The robot's face looks out of a helmet and also has to hold the whole head on the torso, where a child will tug at it. While the toy is folded into a car it lies face down. Take the ground midway between the car's side hinges as datum, y toward the tail, z up. The torso's front wall is about 1.2 mm thick, from y = 2.5 to 3.7, with a slot 5.2 wide that is open at the top and has its floor at z = 12. A rib of the body closes the slot at z = 19.55. The helmet's cavity is 9.2 wide at the chin and 8.95 at the crown, runs from y = −14 to −2.8 and from z = 9.9 up to 19.65 (19.52 at the crown), has corners rounded to 0.5 mm at the chin and 0.37 at the crown, and is open below from y = −8.8 to the chin. A pan's floor lies beneath at z = 6.1; beside the chin a post on it, from x = 2.65 to 4.15 and y = −3.55 to −2.45, reaches z = 9. Behind the wall, a 3 mm coil spring lies along y with its axis at z = 9.7 and must not jump out. A hook presses on its rear end and comes forward to y = 8.9. We build 100,000 robots a year, one face each.

Face and neck are one ABS piece, so there is no joint between them to pull apart. It is moulded apart from the helmet, so that no edge of the features needs masking when it is painted silver. The sides and the crown end of the head block must stay bare, covered by the nest that holds the part for spraying: cement on paint would hold the helmet only as well as the paint holds.

The neck drops into the slot from above. Flanges 8.8 mm wide grip the front wall from both sides, 1.35 mm apart, and the body's rib then shuts them in, so the head needs no screw.

The head block is 8.8 mm wide and 11.5 long, which leaves 0.2 a side in the helmet for cement at the chin and 0.07 at the crown. The block has a 0.3 mm chamfer all round the back of the head; left sharp, its two long edges there would foul the cavity's rounded corners by up to 0.08 mm. Both block and neck are cored from the back of the head to walls of about 1.2 mm, to avoid sink marks. Behind the features a core with a flat floor would leave 2.7 mm of ABS and 3.5 at the nose, enough to sink. So the core goes 1.5 mm deeper there, to z = 9.8, between y = −7.4 and −4.3, tapering from 5.8 mm wide to 2.5. That leaves 1.2 mm, and 1.6 at most at the cheeks. The nose still measures 2 mm from its tip to the core, but it stands on the wall like a rib, 1.5 mm wide at its root, so a sink would be expected on the core's floor, which the helmet hides. The nose ends at z = 7.8, clear of the pan.

A 1.3 mm rib runs back from the neck and ends 0.2 mm above the coil, so fitting the head also closes the spring's pocket.

The part in CadQuery (millimetres):

```python
"""Face."""

import math
import cadquery as cq

WALL = 1.3
DRAFT = 1.0
RIB_DRAFT = 0.6
SLIDER_PLAY = 0.2
STROKE = 1.7
HINGE_SPRING = dict(wire=0.35, radius=2.275, turns=7.5, legs=(5, 5), wound=235)
LEG_SEAT = HINGE_SPRING["radius"] + HINGE_SPRING["wire"] / 2
RETURN_SPRING = dict(wire=0.2, outer=3.0, active_coils=7, free_length=8.4, fitted_length=6.8)
HOOK_NOSE = 10.55
RETURN_Z = 9.7
NECK_X, NECK_Z = 2.5, (12.0, 19.5)
HEAD_Y = (-18.3, -2.8)
BROW_Y = -8.8
FACE_X = 4.4
FACE_Z = 8.9
FACE_Y = (HEAD_Y[0] + 4.3, HEAD_Y[1] + 0.3)


def rect(u0, u1, v0, v1):
    return [(u0, v0), (u1, v0), (u1, v1), (u0, v1)]


def lean(height, draft=DRAFT):
    return abs(height) * math.tan(math.radians(draft))


def frustum(base, top, z):
    return (
        cq.Workplane("XY", origin=(0, 0, z[0]))
        .polyline(rect(*base)).close()
        .workplane(offset=z[1] - z[0])
        .polyline(rect(*top)).close()
        .loft(ruled=True)
    )


def block(x, y, z, draft=DRAFT):
    """A box of three spans that narrows from the first z to the second."""
    inset = lean(z[1] - z[0], draft)
    return frustum((*x, *y), (x[0] + inset, x[1] - inset, y[0] + inset, y[1] - inset), z)


def across(half):
    return -half, half


(top, chin), wall_y = FACE_Y, LEG_SEAT + WALL + 0.25


def head_section(z, inset):
    return (
        cq.Sketch()
        .rect(2 * (FACE_X - inset), chin - top - 2 * inset)
        .vertices()
        .fillet(0.6 - inset)
        .moved(cq.Location(cq.Vector(0, 0, z)))
    )


# Head block, chamfered round the back to clear the rounded corners of the helmet's cavity
face = (
    cq.Workplane("XY", origin=(0, (top + chin) / 2, 0))
    .placeSketch(
        head_section(NECK_Z[1], 0.3),
        head_section(NECK_Z[1] - 0.3, 0),
        head_section(FACE_Z + 1.3, lean(NECK_Z[1] - FACE_Z - 1.3)),
    )
    .loft(ruled=True)
)
face = (
    face
    .union(frustum((-FACE_X + 0.25, FACE_X - 0.25, BROW_Y + 0.1, chin - 0.25), (-1.6, 1.6, BROW_Y + 0.2, chin - 1), (FACE_Z + 1.3, FACE_Z - 0.3)))
    .union(frustum((-0.9, 0.9, BROW_Y + 0.3, BROW_Y + 3.4), (-0.35, 0.35, BROW_Y + 1.8, BROW_Y + 3.2), (FACE_Z, FACE_Z - 1.1)))
    .cut(block(across(1.2), (BROW_Y + 4.2, BROW_Y + 4.7), (FACE_Z - 1, FACE_Z - 0.1), 0))
)

# Neck, with flanges on both sides of the front wall
face = face.union(block(across(NECK_X + 0.1), (chin - 0.5, wall_y + 0.5), (NECK_Z[1], NECK_Z[0])))
for y in ((LEG_SEAT - WALL, LEG_SEAT), (wall_y - 0.2, wall_y + WALL - 0.2)):
    face = face.union(block(across(FACE_X), y, (NECK_Z[1], NECK_Z[0]), RIB_DRAFT))

# Rib that shuts the pocket of the hook's spring
face = face.union(
    block(across(WALL / 2), (wall_y + 0.5, HOOK_NOSE - STROKE), (NECK_Z[1], RETURN_Z + RETURN_SPRING["outer"] / 2 + SLIDER_PLAY), RIB_DRAFT)
)

face = (
    face
    .cut(block(across(FACE_X - 1.2), (top + 1.2, chin - 1.2), (NECK_Z[1] + 1, FACE_Z + 2.4)))
    .cut(block(across(NECK_X - 1.1), (chin - 2, LEG_SEAT + WALL + 0.05), (NECK_Z[1] + 1, NECK_Z[0] + WALL)))
    # The core goes deeper behind the features, to keep their wall even
    .cut(frustum((-3, 3, BROW_Y + 1.3, chin - 1.5), (-1.25, 1.25, BROW_Y + 1.4, chin - 1.8), (FACE_Z + 2.5, FACE_Z + 0.9)))
)

result = face
```
